- Weather cover over the nose of a cargo drone, with radar and landing lamp behind it.
- Datum: top centre of a 20 mm square bar across the aircraft; x forward, z up.
- The bar has M5 threads at y = ±52 mm.
- Three battery hooks, 18 mm wide at y = 0 and ±104, reach forward to x = 11. They lift out upward past the cover. The battery bay begins at x = -10 and is 315 mm wide.
- Radar: to x = 35, 108 wide, centred at z = -60. Lamp: to x = 55, 100 wide, centred at z = -125, shining down.
- Two rails, 35 mm wide and 25 mm high, run aft from x = 53 at y = ±175, their tops at z = 0.
- Two 25 mm struts at y = ±180 slope from (32, -25) to (218, -300).
- Folded arms pass outside y = ±350.
- Warm air must escape at the top. Radar and radio must work through the wall.
- Sun, rain, rotor wash; 60 a year.

Sixty large covers a year don't pay for an injection mould, so this one is vacuum formed over a single tool. The wall is 2 mm ASA, which keeps its colour and toughness in the sun and lets radio waves through. The sheet must start at 6 mm: the tool's surface is about 3.4 times its footprint, so 6 mm draws down to about 1.8 mm on average, while a 2 mm sheet would end at 0.6 mm.

Flat facets with folds between them stiffen the thin sheet. The cap is about 520 mm wide, reaches 159 mm forward of the bar and rises 59 mm above it. Its lower edge is at z = -184. The chin stays open there, so the lamp shines out and the struts pass.

A lip lies on the bar and takes two M5 screws through 5.5 mm holes. A router trims the lip back to the battery bay and cuts three notches, 24 mm wide, which leave 3 mm either side of each hook. Three slots of 28 × 13 mm in the top let warm air out.

The model, in FreeCAD:

```python
"""Nose cap. x points forward and z up; the brief's datum, the top centre of the bar, lies at (377, 0, 763)."""

import math
import FreeCAD as App
import Part
from FreeCAD import Vector

BOTH = (1, -1)
UP = Vector(0, 0, 1)
LEFT = Vector(0, 1, 0)
CLEAR = {3: 3.4, 4: 4.5, 5: 5.5, 6: 6.6, 8: 9}
FRAME_W = 680
DECK_RAIL_W = 35
DECK_Z = 763
DECK_RAIL_Y = 175
BAR = 20
BAR_L = 2 * DECK_RAIL_Y - DECK_RAIL_W
BAR_X = (135, 377)
COVER_SCREW_Y = 52
PACK_KEY = 2
PACK_PITCH = 104
HOOK_NOTCH = 24
SKIN = 2
NOSE_BODIES = [
    [(328, 198, 763), (466, 201, 763), (470, 190, 763), (316, 203, 560), (462, 253, 680), (527, 201, 680), (466, 260, 560), (535, 207, 560)],
    [(391, 190, 755), (470, 198, 755), (402, 166, 800), (454, 168, 800)]]
NOSE_HORN = [(401, 84, 796), (455, 84, 796), (401, 167, 796), (455, 169, 796), (410, 103, 820), (446, 103, 820), (410, 146, 820), (446, 149, 820)]
NOSE_STRIP = [(473, 155, 762), (473, 186, 762), (530, 155, 679), (530, 196, 679), (531, 155, 600), (531, 196, 600), (466, 143, 762), (466, 193, 762), (524, 143, 679), (524, 204, 679), (525, 143, 600), (525, 204, 600)]
NOSE_BROW = [(457, 86, 799), (457, 163, 799), (471, 57, 759), (471, 186, 759), (448, 83, 799), (448, 166, 799), (448, 49, 759), (448, 193, 759)]
NOSE_SILL = [(467.5, 75, 769), (471, 75, 759), (450, 75, 769), (450, 75, 759)]
NOSE_REAR, NOSE_CHIN, NOSE_JAW = 334, 579, (657, 465)
VENT, VENT_Y, VENT_X = (28, 13), 65, (427, -432)


def block(x0, x1, y0, y1, z0, z1, r=0):
    """A box between the given limits, its upright edges rounded to r."""
    x0, x1 = min(x0, x1), max(x0, x1)
    box = Part.makeBox(x1 - x0, y1 - y0, z1 - z0, Vector(x0, y0, z0))
    if r:
        upright = [e for e in box.Edges if abs(e.CenterOfMass.z - (z0 + z1) / 2) < 1e-6]
        box = box.makeFillet(r, upright)
    return box


def slot(length, width, x, y, z0, z1):
    """An upright slot along x, centred on (x, y)."""
    r = width / 2
    h = length / 2 - r
    a, b = Vector(x - h, y - r, z0), Vector(x + h, y - r, z0)
    c, d = Vector(x + h, y + r, z0), Vector(x - h, y + r, z0)
    wire = Part.Wire([
        Part.LineSegment(a, b).toShape(),
        Part.Arc(b, Vector(x + h + r, y, z0), c).toShape(),
        Part.LineSegment(c, d).toShape(),
        Part.Arc(d, Vector(x - h - r, y, z0), a).toShape()])
    return Part.Face(wire).extrude(UP * (z1 - z0))


def mirrored(points):
    return [(x, b * y, z) for x, y, z in points for b in BOTH]


def horns(points):
    return [[(x, side * y, z) for x, y, z in points] for side in BOTH]


NOSE_CAP = [mirrored(b) for b in NOSE_BODIES] + horns(NOSE_HORN) + horns(NOSE_STRIP) + horns(NOSE_BROW) + [mirrored(NOSE_SILL)]


def middle(points):
    total = Vector(0, 0, 0)
    for p in points:
        total = total + p
    return total * (1 / len(points))


def hull(points):
    """The facets of the convex hull: the indices of each one's corners, with its outward normal."""
    facets = {}
    count = len(points)
    for i in range(count):
        for j in range(i + 1, count):
            for k in range(j + 1, count):
                normal = (points[j] - points[i]).cross(points[k] - points[i])
                if normal.Length < 1e-6:
                    continue
                normal.normalize()
                heights = [normal.dot(p - points[i]) for p in points]
                if min(heights) < -1e-6 and max(heights) > 1e-6:
                    continue
                if max(heights) > 1e-6:
                    normal = normal * -1
                flat = tuple(n for n, h in enumerate(heights) if abs(h) < 1e-6)
                facets.setdefault(flat, normal)
    return facets


def facet(corners, normal):
    """A flat convex face through the corners, given in any order."""
    centre = middle(corners)
    u = corners[0] - centre
    u.normalize()
    v = normal.cross(u)
    corners = sorted(corners, key=lambda p: math.atan2((p - centre).dot(v), (p - centre).dot(u)))
    return Part.Face(Part.makePolygon(corners + corners[:1]))


def closed_solid(faces):
    sewn = Part.Compound(faces)
    sewn.sewShape()
    return Part.makeSolid(sewn.Shells[0])


def convex_polyhedron(points):
    return closed_solid([facet([points[n] for n in flat], normal) for flat, normal in hull(points).items()])


def rounded_polyhedron(points, r):
    """The convex polyhedron grown by r, with round edges and corners."""
    facets = list(hull(points).items())
    centre = middle(points)
    faces = [facet([points[n] + normal * r for n in flat], normal) for flat, normal in facets]

    # a cylinder strip along each edge
    for i, (flat_a, normal_a) in enumerate(facets):
        for flat_b, normal_b in facets[i + 1:]:
            shared = [n for n in flat_a if n in flat_b]
            if len(shared) != 2:
                continue
            p, q = points[shared[0]], points[shared[1]]
            turn = normal_a.cross(normal_b)
            axis = q - p
            if axis.dot(turn) < 0:
                axis = axis * -1
            angle = math.degrees(math.atan2(turn.Length, normal_a.dot(normal_b)))
            strip = Part.makeLine(p + normal_a * r, q + normal_a * r).revolve(p, axis, angle)
            faces.extend(strip.Faces)

    # a sphere patch at each corner, with the sphere's seam turned inward
    for n, p in enumerate(points):
        normals = [normal for flat, normal in facets if n in flat]
        if not normals:
            continue
        ball = Part.makeSphere(r)
        ball.Placement = App.Placement(p, App.Rotation(Vector(-1, 0, 0), p - centre))
        sector = ball.common(convex_polyhedron([p] + [p + normal * (50 * r) for normal in normals]))
        faces.extend(f for f in sector.Faces if isinstance(f.Surface, Part.Sphere))

    return closed_solid(faces)


def shell(forms):
    """A sheet drawn over the facet bodies."""
    bodies = [[Vector(*p) for p in points] for points in forms]
    sheet = rounded_polyhedron(bodies[0], SKIN)
    for points in bodies[1:]:
        sheet = sheet.fuse(rounded_polyhedron(points, SKIN))
    for points in bodies:
        sheet = sheet.cut(convex_polyhedron(points))
    return sheet


def pack_edge(shape, x, way):
    """The lip over the pack bar at x, with the packs toward way: the bay, three hook notches and two screw holes."""
    edge = x + way * BAR / 2
    z0, z1 = DECK_Z - 1, DECK_Z + 10
    shape = shape.cut(block(edge, edge + way * 100, -BAR_L / 2, BAR_L / 2, z0, z1, 4))
    for y in (-PACK_PITCH, 0, PACK_PITCH):
        shape = shape.cut(block(x + math.copysign(PACK_KEY, x) - way * 10, edge + way * 10, y - HOOK_NOTCH / 2, y + HOOK_NOTCH / 2, z0, z1, 4))
    for side in BOTH:
        shape = shape.cut(Part.makeCylinder(CLEAR[5] / 2, z1 - z0, Vector(x, side * COVER_SCREW_Y, z0)))
    return shape


def vents(shape, x):
    for k in (-1, 0, 1):
        shape = shape.cut(slot(*VENT, x, k * VENT_Y, 790, 830))
    return shape


cap = shell(NOSE_CAP)
cap = cap.common(block(NOSE_REAR, 999, -999, 999, NOSE_CHIN, 999))
jaw = Part.Face(Part.makePolygon([
    Vector(NOSE_REAR, -FRAME_W, NOSE_JAW[0]),
    Vector(NOSE_JAW[1], -FRAME_W, NOSE_CHIN),
    Vector(NOSE_REAR, -FRAME_W, NOSE_CHIN),
    Vector(NOSE_REAR, -FRAME_W, NOSE_JAW[0])]))
cap = cap.cut(jaw.extrude(LEFT * (2 * FRAME_W)))
cap = pack_edge(cap, BAR_X[1], -1)
cap = vents(cap, VENT_X[0])

result = cap.removeSplitter()
Part.show(result)
```
